- End stop for the sliding handle of a bench vise. It is fitted last, once the handle is through the screw's head, and stays on for good.
- Datum: the shoulder at the end of the 13 mm steel rod. From it a 9.9 mm stem stands out, with length to suit this part.
- The stem's end is hammered over to hold it. The finished end must be flush and smooth, as a palm pushes on it.
- Against its inner side rests a rubber ring, 27 mm across and 6 mm thick, with a 12.6 mm hole. The ring must not be pushed off over it when the handle drops.
- The hole that the rod slides in is 13.5 mm.
- Knocks, oil and damp hands; 3,000 a year.

The knob must back the rubber ring and fill a palm comfortably. At 23 mm across it covers most of the ring's face, and is far too big for the 13.5 mm hole.

I turn it from free-cutting steel bar, 11 mm long. The hole is 10 mm, which slips over the stem with 0.1 mm to spare and leaves the rod's shoulder 1.5 mm all round to stop on. The outer end has a 90 degree countersink, 12.3 mm across. The stem spreads into it, so it holds by shape and finishes flush.

A 5 mm radius rounds the outer edge for the hand. It leaves a flat 13 mm across, just enough for the countersink. The inner edge has a 1 mm radius, so it doesn't cut the rubber. It is tumbled and zinc plated before it is riveted on.

CAD program (FreeCAD, mm):

```python
"""Knob."""

import FreeCAD as App
import Part
from FreeCAD import Vector

KNOB_D, KNOB_H, KNOB_R, KNOB_EDGE = 23, 11, 5, 1
RIVET_D, RIVET_SINK, RIVET_PLAY = 9.9, 1.2, 0.1  # the stem, its spread on each side, and the hole's play over it

knob = Part.makeCylinder(KNOB_D / 2, KNOB_H)
knob = knob.makeFillet(KNOB_R, [e for e in knob.Edges if e.CenterOfMass.z > KNOB_H - 0.01])
knob = knob.makeFillet(KNOB_EDGE, [e for e in knob.Edges if e.CenterOfMass.z < 0.01])

# 90 degree countersink: the cone is as deep as its radius
sink_r = RIVET_D / 2 + RIVET_SINK
hole = Part.makeCylinder((RIVET_D + RIVET_PLAY) / 2, KNOB_H + 2, Vector(0, 0, -1))
sink = Part.makeCone(0, sink_r, sink_r, Vector(0, 0, KNOB_H - sink_r))
knob = knob.cut(hole).cut(sink)

result = knob
Part.show(result)
```
